A servo motor's rotor needs a place for balancing putty at both ends of its core, one part at each end, 10,000 a year. The shaft's seat is 36.05 across. The core is 70 across and carries magnets out to 78 and a bandage out to 79, inside a stator bore of 80. The core's end sheet is flat, and closed from radius 29 outward. The part must stay put at 2000 rpm, hot, and must not lead flux from one magnet pole to the next.

Steel across the ends of the magnets would short neighbouring poles, so the ring is aluminium, 5052-H32. It is a flat disc, pierced and blanked in one stroke, which keeps bore, rim and slots true to each other.

The 36 mm bore presses on the shaft with 0.05 mm of grip. Aluminium outgrows steel by about 0.04 mm here over 90 K, so little is left hot, and its hold is to be tested. The slots make the ring softer, which costs up to a quarter of that hold. The rim is 78 across: it covers the magnets' ends and stays 1 mm clear of the stator all round. Twelve arc slots from radius 29 to 35 lie far out, where a little putty does most, and 30° apart, so there is always one near the light side. Each is 24° long, which leaves 3 mm of metal between them, as much as the sheet is thick. The end sheet closes their bottoms, so each is a pocket 3 mm deep holding 239 mm³, and its wall holds the putty against the spin.

Round 4 mm holes would be too small. With putty of 2 g/cm³ one holds 0.075 g, which gives 2.3 g·mm, and six neighbours together give 9 g·mm. The rotor weighs about 4 kg, and balance grade G2.5 at 2000 rpm lets 24 g·mm remain at each end, so a ring with such holes corrects less than may be left over. A slot holds 0.48 g, which gives 15 g·mm. Six neighbours together give 59 g·mm, enough for a core and magnets 0.05 mm off centre.

The part in FreeCAD (millimetres):

```python
"""Balance ring."""

import math
import FreeCAD as App
import Part
from FreeCAD import Vector

CORE_BORE = 36
BALANCE_D, BALANCE_T = 78, 3
BALANCE_SLOTS, BALANCE_SLOT_R, BALANCE_SLOT_ANGLE, BALANCE_SLOT_CORNER_R = 12, (29, 35), 24, 1  # pockets for putty: their inner and outer radius, and length in degrees


def polar(r, degrees):
    return Vector(r * math.cos(math.radians(degrees)), r * math.sin(math.radians(degrees)), 0)


d = BALANCE_D
bore = CORE_BORE
inner, outer = BALANCE_SLOT_R
half = BALANCE_SLOT_ANGLE / 2
thickness = BALANCE_T

outline = Part.Wire([
    Part.LineSegment(polar(inner, -half), polar(outer, -half)).toShape(),
    Part.Arc(polar(outer, -half), Vector(outer, 0, 0), polar(outer, half)).toShape(),
    Part.LineSegment(polar(outer, half), polar(inner, half)).toShape(),
    Part.Arc(polar(inner, half), Vector(inner, 0, 0), polar(inner, -half)).toShape(),
])
slot = Part.Face(outline).extrude(Vector(0, 0, thickness))
corners = [e for e in slot.Edges if e.BoundBox.ZLength > thickness / 2]
slot = slot.makeFillet(BALANCE_SLOT_CORNER_R, corners)

part = Part.makeCylinder(d / 2, thickness)
part = part.cut(Part.makeCylinder(bore / 2, thickness))
for i in range(BALANCE_SLOTS):
    part = part.cut(slot.rotated(Vector(0, 0, 0), Vector(0, 0, 1), i * 360 / BALANCE_SLOTS))

result = part
Part.show(result)
```
